In a small flying toy, the battery hangs under a circuit board while the two are lowered into the body, and must not rattle afterwards. I need the piece that goes between them.

Datum is the board's underside. The battery's top lies 1.7 mm below it once the body is closed, and the battery then rests on the body's floor. Its top is a foil pouch with a flat area 12 mm wide and 14 mm long. The battery weighs 4.6 g, and its pouch swells a little with age, so nothing hard or sharp may press on it. The line has no time for wet glue to cure. Quantity: 200,000 a year, one in each toy.

The piece has to stick to both neighbours at once and give way as the pouch swells. Foam with adhesive on both faces does this without curing, and a steel-rule die cuts it from tape in one stroke.

- Thickness: 2.5 mm free. In the 1.7 mm gap it is squeezed by 0.8 mm, about a third, so it keeps pressing the battery on the floor and still has travel left for swelling.
- Area: 6 x 12 mm, about 71 mm². The hanging battery pulls with 0.045 N, or 0.6 kPa, which is little for foam tape. The pad stays inside the pouch's flat area, away from its rounded edges.
- Corners: rounded to 1 mm, since a sharp corner is where a pad starts to peel.

The part in build123d (millimetres):

```python
"""Cell pad, drawn free. It stands on its battery face at z = 0; the board's underside is at z = 2.5."""

from build123d import *

PAD = (6, 12, 2.5)
PAD_CORNER = 1

with BuildPart() as pad:
    with BuildSketch():
        RectangleRounded(PAD[0], PAD[1], PAD_CORNER)
    extrude(amount=PAD[2])

result = pad.part
```
